A 10 kg battery, 200 wide, 265 long and 150 mm high, has to slide into a mobile robot from behind and stay put while driving. Take the pack's front end and the top of the supports as datum: three steel crossbars, 25 mm wide, lie with their centres 24.5, 192.5 and 419.5 mm behind it. The pack enters through a 210 mm wide opening in a sheet cover 462 mm behind the datum, whose lower edge is level with the bars. A hoop over the pack joins the part's sides at 234.5 mm, and a stop behind the pack is held by two M5 thumb screws, 44 mm apart, at 393 mm. Yearly need: 200.

The pack has to find its way in blind, so the rear end does the guiding. The floor ends in a ramp that drops 3.6 mm, which puts its tip below the opening's edge. The side walls flare out by 15 degrees until they are wider than the opening.

It is one piece of 2 mm S235, laser-cut and folded, because it is welded to steel bars and no press tool is needed. Walls 25 mm high leave 1.5 mm beside the pack. Floor and walls part near the rear, so that each can bend its own way.

At the front a 140 mm wide lip stops the pack. Two 6.4 mm holes take M5 clinch nuts for the thumb screws, since 2 mm of sheet holds too little thread.

The model, in build123d:

```python
"""Battery tray. y runs to the rear, and the pack's front end lies at y = -14.5; z = 0 is the top of the crossbars."""

import math
from build123d import *

FOLD_R = 3
BATTERY, BATTERY_Y, TRAY_T, TRAY_WALL, TRAY_PLAY = (200, 265, 150), 118, 2, 25, 1.5
TRAY_END, TRAY_LIP, TRAY_RAMP, TRAY_FLARE, LEAD_IN = 446, 140, 14, 22, 15  # the tray runs to the sill, and ends in a ramp and flared walls of this angle
STOP_L = 142
STOP_SCREWS = 44
CLINCH = {4: (5.4, 7.9), 5: (6.4, 8.7)}  # shank, body


def sin(a):
    return math.sin(math.radians(a))


def cos(a):
    return math.cos(math.radians(a))


BATTERY_FRONT, BATTERY_REAR = BATTERY_Y - BATTERY[1] / 2, BATTERY_Y + BATTERY[1] / 2
TRAY_W = BATTERY[0] + 2 * (TRAY_PLAY + TRAY_T)
SIDES = (1, -1)  # the robot's left and right


def grid(dx, dy, at=(0, 0)):
    """The corners of a rectangle of holes; two holes if one pitch is 0."""
    return [(at[0] + x, at[1] + y) for x in sorted({-dx / 2, dx / 2}) for y in sorted({-dy / 2, dy / 2})]


STOP_BOLTS = grid(STOP_SCREWS, 0, (0, BATTERY_REAR + STOP_L - 14))


def course(start, heading, moves, left=0):
    """A line that is fed and bent: a number goes straight on, (angle, radius) turns to the left. It is drawn so far to the left."""
    def way(angle):
        return Vector(cos(angle), sin(angle))

    at = Vector(*start) + way(heading + 90) * left
    with BuildLine() as line:
        for move in moves:
            if isinstance(move, tuple):
                angle, radius = move[0], math.copysign(move[1], move[0]) - left
                centre = at + way(heading + 90) * radius
                to = centre + way(heading - 90 + angle) * radius
                ThreePointArc(at, centre + way(heading - 90 + angle / 2) * radius, to)
                heading += angle
            else:
                to = at + way(heading) * move
                Line(at, to)
            at = to
    return line.edges(), Vector(*start) + way(heading + 90 - sum(m[0] for m in moves if isinstance(m, tuple))) * left, at


def ribbon(start, heading, moves, near, far):
    """The band between two lines that run beside a course."""
    (one, a, b), (other, c, d) = course(start, heading, moves, near), course(start, heading, moves, far)
    with BuildSketch() as band:
        with BuildLine():
            add(one + other)
            Line(a, c)
            Line(b, d)
        make_face()
    return band.sketch


def folded(points, t, radii, grow=0):
    """The section of a sheet with one face on these points and its metal to their left (t > 0) or right; radii are inside the bends."""
    legs = [Vector(*b) - Vector(*a) for a, b in zip(points, points[1:])]
    headings = [math.degrees(math.atan2(v.Y, v.X)) for v in legs]
    turns = [(b - a + 180) % 360 - 180 for a, b in zip(headings, headings[1:])]
    bends = [(turn, r + abs(t) * (turn * t > 0)) for turn, r in zip(turns, radii)]
    backs = [0, *(r * math.tan(math.radians(abs(turn)) / 2) for turn, r in bends), 0]
    flats = [leg.length - a - b for leg, a, b in zip(legs, backs, backs[1:])]
    return ribbon(points[0], headings[0], [m for pair in zip(flats, bends) for m in pair] + flats[-1:], -math.copysign(grow, t), t)


x, lip, front = TRAY_W / 2, BATTERY_FRONT - TRAY_T, BATTERY_FRONT + 2.5 * FOLD_R
ramp, flare = TRAY_END - TRAY_RAMP, TRAY_END - 6 - TRAY_FLARE
rear, low = flare - 4 * TRAY_T, 3 * TRAY_T + 1  # where floor and walls part
with BuildPart() as tray:
    extrude(Plane.XZ.offset(-front) * folded([(-x, TRAY_WALL), (-x, 0), (x, 0), (x, TRAY_WALL)], TRAY_T, (TRAY_PLAY + 0.1, TRAY_PLAY + 0.1)), rear - front, dir=(0, 1, 0))
    extrude(Plane.YZ * folded([(lip, TRAY_WALL), (lip, 0), (front, 0)], TRAY_T, (FOLD_R,)), TRAY_LIP / 2, both=True)
    extrude(Plane.YZ * folded([(rear, 0), (ramp, 0), (ramp + TRAY_RAMP * cos(LEAD_IN), -TRAY_RAMP * sin(LEAD_IN))], TRAY_T, (FOLD_R,)), x - low, both=True)
    for s in SIDES:
        wing = folded([(s * x, rear), (s * x, flare), (s * (x + TRAY_FLARE * sin(LEAD_IN)), flare + TRAY_FLARE * cos(LEAD_IN))], s * TRAY_T, (FOLD_R,))
        extrude(Plane.XY.offset(low) * wing, TRAY_WALL - low, dir=(0, 0, 1))
    with Locations(*STOP_BOLTS):
        Hole(CLINCH[5][0] / 2)

result = tray.part
```
